An arm prosthesis has a rotation joint whose drag is set by hand. The part wanted here holds the turning collar down and sets that drag. All heights are from the inner end of the seat ring.

- Seat ring: M70 × 1 thread from 0 to 5 mm, then a plain 70.08 mm bore up to 11 mm. A radial M3 set screw comes through it at 8 mm.
- A wave spring and a shim lie above the ring. The collar's flange, with a 70.08 mm bore, runs from 13 to 14.5 mm.
- A 0.5 mm friction washer, 75.6 mm outside, lies on the flange and is glued to this part.
- The collar's bore above the flange is 76 mm.
- Spring force is 260 N, and tilt adds up to 7.4 N/mm round the flange.
- The middle stays open, at least 60 mm wide.
- A fitter must be able to turn it from the socket's side.
- 300 a year.

One piece does three jobs here: thread, journal and thrust lip. Cutting them in a single chucking keeps the collar running true to the thread. Aluminium 6061-T6 is enough for the loads and saves mass; it is anodised against sweat.

The M70 × 1 thread ends in a relief groove, so the tool runs out before the 70 mm journal begins. The set screw then bears on the plain journal and leaves the thread unharmed.

The lip is 75.6 mm across, as wide as the washer, and clears the collar by 0.2 mm all round. It is 1.5 mm thick. Tilt bends it with 7.4 N/mm × 1.5 mm, about 30 MPa away from the notches. Two notches, 3 mm wide and 0.8 mm deep, take a two-lug key and leave 0.7 mm under them.

The bore is 66 mm, which leaves a 2 mm wall behind the journal.

The part in CadQuery (millimetres):

```python
"""Retainer. The inner end of the seat ring is at z = 42, and +z points to the socket."""

import cadquery as cq

COLLAR_FOOT = 55
SEAT_FROM = 42
RING_THREAD = 70
RING_THREAD_TO = 47
FLANGE_T = 1.5
FRICTION_T = 0.5
RETAINER_BORE, RETAINER_D, RETAINER_LIP = 66, 75.6, 1.5
RETAINER_NOTCH, RETAINER_NOTCH_H = 3, 0.8
FLANGE_TO = COLLAR_FOOT + FLANGE_T
RETAINER_SEAT = FLANGE_TO + FRICTION_T
RETAINER_TO = RETAINER_SEAT + RETAINER_LIP


def spun(outline):
    """A turned body about z from its half section of (radius, z) points."""
    return cq.Workplane("XZ").polyline(outline).close().revolve(360, (0, 0, 0), (0, 1, 0))


def retainer_section():
    bore, thread, out, relief = RETAINER_BORE / 2, RING_THREAD / 2, RETAINER_D / 2, RING_THREAD / 2 - 0.7
    return [(bore + 0.5, SEAT_FROM), (relief, SEAT_FROM), (thread, SEAT_FROM + 0.7), (thread, RING_THREAD_TO - 1), (relief, RING_THREAD_TO - 1), (relief, RING_THREAD_TO + 1), (thread, RING_THREAD_TO + 1),
            (thread, RETAINER_SEAT), (out, RETAINER_SEAT), (out, RETAINER_TO - 0.3), (out - 0.3, RETAINER_TO), (bore + 1, RETAINER_TO), (bore, RETAINER_TO - 1),
            (bore, SEAT_FROM + 0.5)]


# two notches for the key that sets the drag
notches = (
    cq.Workplane("XY", origin=(0, 0, RETAINER_TO - RETAINER_NOTCH_H))
    .box(RETAINER_NOTCH, 2 * RETAINER_D, 2, centered=(True, True, False))
)
retainer = spun(retainer_section()).cut(notches)

result = retainer
```
